Design the liquid vessel of a laboratory bath that runs from -20 to 200 °C with water, glycol or silicone oil and must hold at least 6 L, at 2,000 a year. It hangs under a deck from M4 studs at x ±92.5, y ±40 and ±120 (mm from the centre of its top face, rear positive), seals there on a flat gasket, and lies below a 140 × 133 opening with 16 mm corners centred at y -70 and a 128 × 88 opening centred at y 74. Inside hangs equipment up to 148 wide, reaching y 137 and 161 deep; two 8 mm tubes leave through the rear wall at x ±14, 19.3 below the top, a 19 mm drain boss with an 11.1 bore is welded under the floor at x 55, y 115, and the cabinet walls, 202.5 apart, must also leave room for 16 mm of insulation each side.

A seam is the likeliest place for hot oil to creep out, so the tank is deep-drawn in one piece from 0.91 mm 304 stainless. At this volume the draw tool replaces 0.66 m of corner welding on every tank.

Inside it measures 160 × 284 × 165 mm, or 7.3 L. The width leaves 6 mm beside the equipment, and with insulation the body is 194 mm wide between the walls.

Drawing wants large corner radii, but two neighbours limit them. At 32 mm the front opening's corners still lie 4 mm inside the wall. With a 12 mm floor radius, the flat floor extends 20 mm round each corner's centre, and the drain boss needs 18.1 mm of that.

The flange is 200 × 316 mm and takes eight 4.5 mm stud holes. These, the drain hole and the two 8.2 mm tube holes are pierced after drawing, so they stay round and in place.

The model, in CadQuery:

```python
"""Tank. Its top face is z = 0, with its centre at y = -30: 30 is taken off each y that is measured from there."""

import cadquery as cq

THIN = 0.91
T = 1.21
GASKET_GAP = 1.5
DECK_Z = 420
TANK_W, TANK_L, TANK_H, TANK_R, TANK_Y, TANK_FOOT_R, TANK_RIM_R = 160, 284, 165, 32, -30, 12, 4
FLANGE_W, FLANGE_L, FLANGE_R = 200, 316, 30
TANK_Z = DECK_Z - T - GASKET_GAP
TANK_STUDS = [(x, TANK_Y + y) for x in (-92.5, 92.5) for y in (-120, -40, 40, 120)]
DRAIN_AT = (55, 85)
TUBE_D = 8
TAIL_X = 14
TAIL_Z = 398
NPT_CORE = 11.1


def holes(plane, places, d, depth):
    return plane.pushPoints(places).circle(d / 2).extrude(depth, both=True)


def rounded_block(w, l, r, h):
    return (
        cq.Workplane("XY", origin=(0, TANK_Y, 0))
        .rect(w, l)
        .extrude(-h)
        .edges("|Z")
        .fillet(r)
    )


def tank_body(more):
    """The tank's room from z = 0 down, more larger all round."""
    return (
        rounded_block(TANK_W + 2 * more, TANK_L + 2 * more, TANK_R + more, TANK_H + more)
        .faces("<Z")
        .edges()
        .fillet(TANK_FOOT_R + more)
    )


def tank_form(more, lid):
    """The tank's inner face (more = 0) or outer face, hanging from a block of that size."""
    top = cq.Workplane("XY", origin=(0, TANK_Y, -more)).box(*lid, centered=(True, True, False))
    x, y = lid[0] / 2 - 1, lid[1] / 2 - 1
    rim = cq.selectors.BoxSelector((-x, TANK_Y - y, -more - 0.01), (x, TANK_Y + y, -more + 0.01))
    return tank_body(more).union(top).edges(rim).fillet(TANK_RIM_R + THIN - more)


block = (FLANGE_W + 20, FLANGE_L + 20, 10)
tail_plane = cq.Workplane("XZ", origin=(0, TANK_Y + TANK_L / 2, TAIL_Z - TANK_Z))

result = (
    tank_form(THIN, block)
    .cut(tank_form(0, block))
    .intersect(rounded_block(FLANGE_W, FLANGE_L, FLANGE_R, 2 * TANK_H))
    .cut(holes(cq.Workplane("XY"), TANK_STUDS, 4.5, 2))
    .cut(holes(cq.Workplane("XY", origin=(0, 0, -TANK_H)), [DRAIN_AT], NPT_CORE, 2))
    .cut(holes(tail_plane, [(-TAIL_X, 0), (TAIL_X, 0)], TUBE_D + 0.2, 2))
)
```
